- This bracket carries a servo motor on its machine, and the front end of its shaft.
- Datum: mounting face, z = 0, positive into the motor.
- Machine: bore 110 H7, four M8 on a 145 circle at 45°, put in from the motor side with 13 mm heads; face 130 square.
- Ball bearing 25 × 52 × 15 from z = 1 to 16, loaded with 595 N radially and 188 N axially.
- Its outer ring is held by a plate of 78 diameter behind it, tapped for two M5 × 25 screws 67 apart on the horizontal. A bonded seal, 9 across and 1 thick, lies under each screw head and keeps coolant out.
- A circlip turns with the shaft in front of the bearing, from z = -0.2 to 1; its lugs sweep a diameter of 32.7.
- Shaft seal 25 × 40 × 7, outer face at z = -10.5.
- Housing: joint face at z = 15, bore 119, 8 deep, O-ring 116 × 2; cross-shaped section, arms 80 wide, webs 127 apart.
- Four M6 tie bolts on a 133 circle, at 30° and every 90°; heads 10 wide and 6 high must not stand above the mounting face.
- Coolant splash, 100 °C. Yearly need 6,000.

The flange has to be stiff, and at 11 mm it is too thick for a sound pressure casting. I pour A356 in a gravity die, parted at the back of the flange.

Behind the flange the bracket shrinks to the housing's cross, so the M8 heads have room in the corners. The tie-bolt counterbores are 6.5 deep, which sinks the 6 mm heads by 0.5 and leaves 8.5 mm of metal under them.

A 4.5 mm floor joins the bearing boss to the spigot, and six ribs back it up. The boss ends at z = 15.7, 0.3 short of the bearing, so the plate presses on the ring and not on the boss. Its two screws pass through 5.5 mm holes from a dish in the front face, where they can be reached.

Spigot and bearing seat are turned in one chucking, so the rotor runs true to the housing. Pilot and seal seat are then turned from that spigot.

The part in CadQuery (millimetres):

```python
"""Front bracket."""

import math
import cadquery as cq

SIZE = 130
ARM_WIDTH = 80
WEB_RADIUS = 63.5
TIE_CIRCLE = 133
TIE_ANGLE = 30
TIE_SEAT = 6.5
TIE_HOLE = 6.6
TIE_COUNTERBORE = 11
LEAD_IN = 0.5
GRAVITY_STOCK = 1
DRAFT = 2
CORE_DRAFT = 3
M5_HOLE = 5.5
HOUSING_FROM = 15
SPIGOT_BORE = 119
SPIGOT, SPIGOT_LENGTH, SPIGOT_INSIDE = SPIGOT_BORE - 0.06, 7, 109
O_RING = 116
O_GROOVE_FROM = 1.5
O_GROOVE_WIDTH = 3
FRONT_BEARING, FRONT_BEARING_AT = (25, 52, 15), 1  # 6205
FRONT_SHOULDER = FRONT_BEARING_AT + FRONT_BEARING[2]
FLANGE_THICKNESS, FLANGE_CORNER = 11, 17.5
PILOT, PILOT_HEIGHT, PILOT_INSIDE, DISH_AT = 110, 6, 102, -3
MOUNT_CIRCLE, MOUNT_HOLE = 145, 9
NOSE_AT, NOSE_TOP, NOSE_FOOT = -11, 45, 56
SEAL_OD = 40
SEAL_DEPTH = 7.5
CLIP_ROOM, FRONT_BOSS, FRONT_FLOOR = 36, 61, 1.5
RIB_COUNT, RIB_WIDTH, RIB_TOP = 6, 4, 12
RETAINER_SPAN = 67
RETAINER_OD = 78
RETAINER_NIP = 0.3
RETAINER_BOSS = 11


def polar(radius, angle):
    return radius * math.cos(math.radians(angle)), radius * math.sin(math.radians(angle))


def turned(point, angle):
    """A corner (x, y, ...) turned about the origin."""
    c, s = polar(1, angle)
    return (point[0] * c - point[1] * s, point[0] * s + point[1] * c, *point[2:])


def lean(depth, draft):
    return depth * math.tan(math.radians(draft))


def circle_of(diameter, count, first=0):
    return [polar(diameter / 2, first + k * 360 / count) for k in range(count)]


def outline(corners, plane="XY", offset=0):
    """A closed wire through corners (x, y); a third number rounds that corner."""
    face = cq.Face.makeFromWires(cq.Wire.makePolygon([cq.Vector(c[0], c[1], 0) for c in corners], close=True))
    for radius in sorted({c[2] for c in corners if len(c) > 2}):
        rounded = [c[:2] for c in corners if c[2:] == (radius,)]
        face = face.fillet2D(radius, [v for v in face.Vertices() if any(math.dist(v.toTuple()[:2], c) < 1e-4 for c in rounded)])
    workplane = cq.Workplane(plane).workplane(offset=offset)
    return workplane.newObject([face.outerWire().moved(workplane.plane.location)]).toPending()


def section(*corners):
    """Half the section of a round piece, through corners (radius, z)."""
    return outline(corners, "XZ")


def post(diameter, top, foot, draft=CORE_DRAFT):
    """A drafted boss or core pin, of that diameter at its free end."""
    return section((0, foot), (diameter / 2 + lean(abs(top - foot), draft), foot), (diameter / 2, top), (0, top)).revolve()


def cross_corners(inset=0, outer=1.5, inner=2):
    """The body's outline, so far inside the housing's."""
    half, arm = SIZE / 2 - inset, ARM_WIDTH / 2 - inset
    web = (WEB_RADIUS - inset) * math.sqrt(2) - arm
    return [turned(c, a) for a in range(0, 360, 90) for c in ((half, -arm, outer), (half, arm, outer), (web, arm, inner), (arm, web, inner))]


def spigot_cut(face, way):
    """What the lathe takes off round a spigot that rises from the joint face at z = face: the face, the O-ring groove, the lead-in."""
    r, root = SPIGOT / 2, O_RING / 2
    steps = [(SIZE, 0), (r, 0), (r, O_GROOVE_FROM), (root, O_GROOVE_FROM), (root, O_GROOVE_FROM + O_GROOVE_WIDTH), (r, O_GROOVE_FROM + O_GROOVE_WIDTH),
             (r, SPIGOT_LENGTH - 2 * LEAD_IN), (r - LEAD_IN, SPIGOT_LENGTH), (r - LEAD_IN, SPIGOT_LENGTH + 1), (SIZE, SPIGOT_LENGTH + 1)]
    return section(*[(radius, face + way * z) for radius, z in steps])


def front_bracket_casting():
    """As it leaves the gravity die, parted at the back of the flange, which is too thick for a pressure die."""
    stock = GRAVITY_STOCK
    joint, end, boss_top = HOUSING_FROM + stock, HOUSING_FROM + SPIGOT_LENGTH, FRONT_SHOULDER + stock
    pilot, rim, nose, spigot = PILOT / 2 + stock, -PILOT_HEIGHT - stock, NOSE_AT - stock, SPIGOT / 2 + stock
    seal, seal_floor = SEAL_OD / 2 - stock, NOSE_AT + SEAL_DEPTH - stock
    seat, seat_floor = FRONT_BEARING[1] / 2 - stock, FRONT_BEARING_AT + stock
    casting = (
        cq.Workplane("XY")
        .workplane(offset=-FLANGE_THICKNESS, invert=True)
        .sketch()
        .rect(SIZE, SIZE)
        .vertices()
        .fillet(FLANGE_CORNER)
        .finalize()
        .extrude(FLANGE_THICKNESS + stock, taper=DRAFT * 0.75)
    )
    casting = casting.union(outline(cross_corners(), offset=FLANGE_THICKNESS).extrude(joint - FLANGE_THICKNESS, taper=DRAFT))
    casting = casting.cut(cq.Workplane("XY").circle(SPIGOT_INSIDE / 2).extrude(end, both=True))
    # pilot, dish, nose, bearing boss and spigot
    casting = casting.union(section(
        (pilot + lean(-rim, DRAFT), 0), (pilot, rim, 0.5), (PILOT_INSIDE / 2, rim, 0.5), (PILOT_INSIDE / 2 - 0.5, DISH_AT, 1), (NOSE_FOOT / 2, DISH_AT, 1),
        (NOSE_TOP / 2, nose, 0.5), (seal, nose), (seal - lean(SEAL_DEPTH, CORE_DRAFT), seal_floor, 0.8), (CLIP_ROOM / 2 - stock - lean(seat_floor - seal_floor, CORE_DRAFT), seal_floor),
        (CLIP_ROOM / 2 - stock, seat_floor), (seat - lean(FRONT_BEARING[2], DRAFT), seat_floor, 0.8), (seat, boss_top),
        (FRONT_BOSS / 2, boss_top), (FRONT_BOSS / 2 + lean(boss_top, CORE_DRAFT), FRONT_FLOOR, 2), (SPIGOT_INSIDE / 2 - lean(end, CORE_DRAFT), FRONT_FLOOR, 2),
        (SPIGOT_INSIDE / 2 + 0.1, end, 0.5), (spigot, end), (spigot + lean(SPIGOT_LENGTH, DRAFT), HOUSING_FROM)).revolve())
    for x, y in circle_of(RETAINER_SPAN, 2):
        casting = casting.union(post(RETAINER_BOSS, boss_top, 0).translate((x, y, 0)))
    foot = RIB_WIDTH / 2 + lean(RIB_TOP, CORE_DRAFT)
    flank = [(foot + 3, 0), (foot + 3, FRONT_FLOOR - 0.2), (foot, FRONT_FLOOR, 2), (RIB_WIDTH / 2, RIB_TOP, 1)]
    corners = flank + [(-y, *rest) for y, *rest in flank[::-1]]
    rib = outline(corners, "YZ", FRONT_BOSS / 2 - 1).extrude((SPIGOT_INSIDE - FRONT_BOSS) / 2 + 2)
    for k in range(RIB_COUNT):
        casting = casting.union(rib.rotate((0, 0, 0), (0, 0, 1), (k + 0.5) * 360 / RIB_COUNT))
    return casting


pilot, seal, seat, boss_top = PILOT / 2, SEAL_OD / 2, FRONT_BEARING[1] / 2, FRONT_SHOULDER - RETAINER_NIP
bracket = front_bracket_casting()
# mounting face and pilot
bracket = bracket.cut(section(
    (SIZE, 0), (pilot, 0), (pilot, LEAD_IN - PILOT_HEIGHT), (pilot - LEAD_IN, -PILOT_HEIGHT), (PILOT_INSIDE / 2 - 2, -PILOT_HEIGHT),
    (PILOT_INSIDE / 2 - 2, NOSE_AT), (SIZE, NOSE_AT)).revolve())
# nose, seal seat, bearing seat and the face of its boss
bracket = bracket.cut(section(
    (0, NOSE_AT - 2), (NOSE_FOOT / 2, NOSE_AT - 2), (NOSE_FOOT / 2, NOSE_AT), (seal + LEAD_IN, NOSE_AT), (seal, NOSE_AT + 2 * LEAD_IN), (seal, NOSE_AT + SEAL_DEPTH),
    (CLIP_ROOM / 2, NOSE_AT + SEAL_DEPTH), (CLIP_ROOM / 2, FRONT_BEARING_AT), (seat, FRONT_BEARING_AT), (seat, boss_top - LEAD_IN), (seat + LEAD_IN, boss_top),
    (RETAINER_OD / 2 + 1, boss_top), (RETAINER_OD / 2 + 1, boss_top + 2), (0, boss_top + 2)).revolve())
bracket = bracket.cut(spigot_cut(HOUSING_FROM, 1).revolve())
bracket = bracket.cut(
    cq.Workplane("XY")
    .pushPoints(circle_of(MOUNT_CIRCLE, 4, 45))
    .circle(MOUNT_HOLE / 2)
    .pushPoints(circle_of(TIE_CIRCLE, 4, TIE_ANGLE))
    .circle(TIE_HOLE / 2)
    .pushPoints(circle_of(RETAINER_SPAN, 2))
    .circle(M5_HOLE / 2)
    .extrude(FRONT_SHOULDER, both=True)
)
bracket = bracket.cut(
    cq.Workplane("XY")
    .pushPoints(circle_of(TIE_CIRCLE, 4, TIE_ANGLE))
    .circle(TIE_COUNTERBORE / 2)
    .extrude(TIE_SEAT)
)

result = bracket
```
